Design the arm that carries one motor of a quadcopter. All four corners need it, two of them mirrored: 8,000 a year. Datum is the motor's axis, u outward, v sideways.

- The motor stands on top on a 24.6 mm foot. Its M3 holes lie on the diagonals at 45° to u, one pair 16 mm apart, the other 19. A 6 mm clip turns at its centre, just above the foot's face.
- Three 1.4 mm wires come along the underside and must rise to the motor at u = −12.
- A 5 mm leg stands below at u = −17.5, held by an M3 screw from above.
- The body's plate lies on top of the root. Its edge crosses square at u = −77.2. M3 screws are at (−83.5, 7), (−83.5, −5.5) and (−90.5, −5.5).

Loads: 6 N of thrust, and 65 N up through the leg in a bad landing. In worse crashes it should bend, not snap.

The landing sets the section. I choose 7075-T6 sheet, 3.04 mm thick, laser-cut, tumbled and anodised: strong, and it bends before it breaks. The arm is about 19 to 22 mm wide and has two 20 × 3 mm slots. At their inner end 13.7 mm of width is left, 39 mm from the leg: 65 × 39 / (13.7 × 3.04² / 6) = 120 MPa, against a yield near 500. At the plate's edge, where the moment is largest, the arm has widened and sees 112 MPa.

A flat part can be turned over, so one outline makes both hands. For that, the motor's four holes are short radial slots that accept either spacing on either diagonal.

A 7 mm hole under the turning clip gives it room to spare. The wires come up through a 9 × 8 mm hole at u = −27.5, with 2 mm corners. The head is wider than the motor's foot and ends in two barbs with notches behind them.

The model, in FreeCAD:

```python
"""Arm."""

import FreeCAD as App
import Part
from FreeCAD import Vector

M3_CLEAR = 3.2
ARM_T = 3.04
HEAD_TIP, HEAD_TIP_R = 16.5, 4
HEAD_CORNER, HEAD_CORNER_R = (7.5, 13), 2
BARB = (-11.5, 14.2)
NOTCH, NOTCH_R = (-9.5, 10.9), 1.5
WAIST = (-38, 8)
SHOULDER = (-78, 11.8)
ROOT_U, ROOT_V = -97, 7
ROOT_CORNER, ROOT_R = (-90, 13.3), 3
INNER_V, INNER_BEND_U = -10.8, -28
ARM_BOLTS = [(-83.5, 7), (-83.5, -5.5)]
ARM_POST = (-90.5, -5.5)
ARM_SLOT_U, ARM_SLOT_V, ARM_SLOT = -48, (4, -5), (20, 3)
WIRE_HOLE_U, WIRE_HOLE, WIRE_HOLE_R = -27.5, (9, 8), 2
LEG_U = -17.5
MOTOR_HOLES = (16, 19)  # standard foot of a 22 mm motor
CLIP_HOLE = 7


def near(solid, *points):
    """Upright edges of the plate at the given points."""
    mids = [Vector(x, y, ARM_T / 2) for x, y in points]
    return [e for e in solid.Edges if any(e.CenterOfMass.distanceToPoint(m) < 0.001 for m in mids)]


def polyline(*points):
    return Part.makePolygon([Vector(x, y, 0) for x, y in points]).Edges


def arc(*points):
    return [Part.Arc(*[Vector(x, y, 0) for x, y in points]).toShape()]


def slot(centers, width):
    """Slot along x about the origin, through the plate."""
    a, r = centers / 2, width / 2
    edges = (
        polyline((-a, -r), (a, -r))
        + arc((a, -r), (a + r, 0), (a, r))
        + polyline((a, r), (-a, r))
        + arc((-a, r), (-a - r, 0), (-a, -r))
    )
    return Part.Face(Part.Wire(edges)).extrude(Vector(0, 0, ARM_T))


def hole(x, y, diameter):
    return Part.makeCylinder(diameter / 2, ARM_T, Vector(x, y, 0))


flip = lambda p: (p[0], -p[1])
lip, floor, throat = (NOTCH[0], NOTCH[1] + NOTCH_R), (NOTCH[0] + NOTCH_R, NOTCH[1]), (NOTCH[0], NOTCH[1] - NOTCH_R)
heel = (BARB[0], lip[1] + NOTCH_R / 2)

plan = (
    polyline(flip(lip), flip(heel), flip(BARB), flip(HEAD_CORNER), (HEAD_TIP, 0), HEAD_CORNER, BARB, heel, lip)
    + arc(lip, floor, throat)
    + arc(throat, WAIST, SHOULDER)
    + polyline(SHOULDER, ROOT_CORNER, (ROOT_U, ROOT_V), (ROOT_U, INNER_V), (INNER_BEND_U, INNER_V), flip(throat))
    + arc(flip(throat), flip(floor), flip(lip))
)
arm = Part.Face(Part.Wire(plan)).extrude(Vector(0, 0, ARM_T))
arm = arm.makeFillet(HEAD_TIP_R, near(arm, (HEAD_TIP, 0)))
arm = arm.makeFillet(HEAD_CORNER_R, near(arm, HEAD_CORNER, flip(HEAD_CORNER)))
arm = arm.makeFillet(ROOT_R, near(arm, ROOT_CORNER, (ROOT_U, ROOT_V), (ROOT_U, INNER_V)))

cuts = [slot(ARM_SLOT[0] - ARM_SLOT[1], ARM_SLOT[1]).translated(Vector(ARM_SLOT_U, v, 0)) for v in ARM_SLOT_V]

length, width = WIRE_HOLE
wire_hole = Part.makeBox(length, width, ARM_T, Vector(WIRE_HOLE_U - length / 2, -width / 2, 0))
corners = [(WIRE_HOLE_U + i * length / 2, j * width / 2) for i in (-1, 1) for j in (-1, 1)]
cuts.append(wire_hole.makeFillet(WIRE_HOLE_R, near(wire_hole, *corners)))

motor_slot = slot((MOTOR_HOLES[1] - MOTOR_HOLES[0]) / 2, M3_CLEAR).translated(Vector(sum(MOTOR_HOLES) / 4, 0, 0))
for angle in (45, 135, 225, 315):
    cuts.append(motor_slot.rotated(Vector(0, 0, 0), Vector(0, 0, 1), angle))

cuts.append(hole(0, 0, CLIP_HOLE))
for x, y in [*ARM_BOLTS, ARM_POST, (LEG_U, 0)]:
    cuts.append(hole(x, y, M3_CLEAR))

result = arm.cut(cuts)
Part.show(result)
```
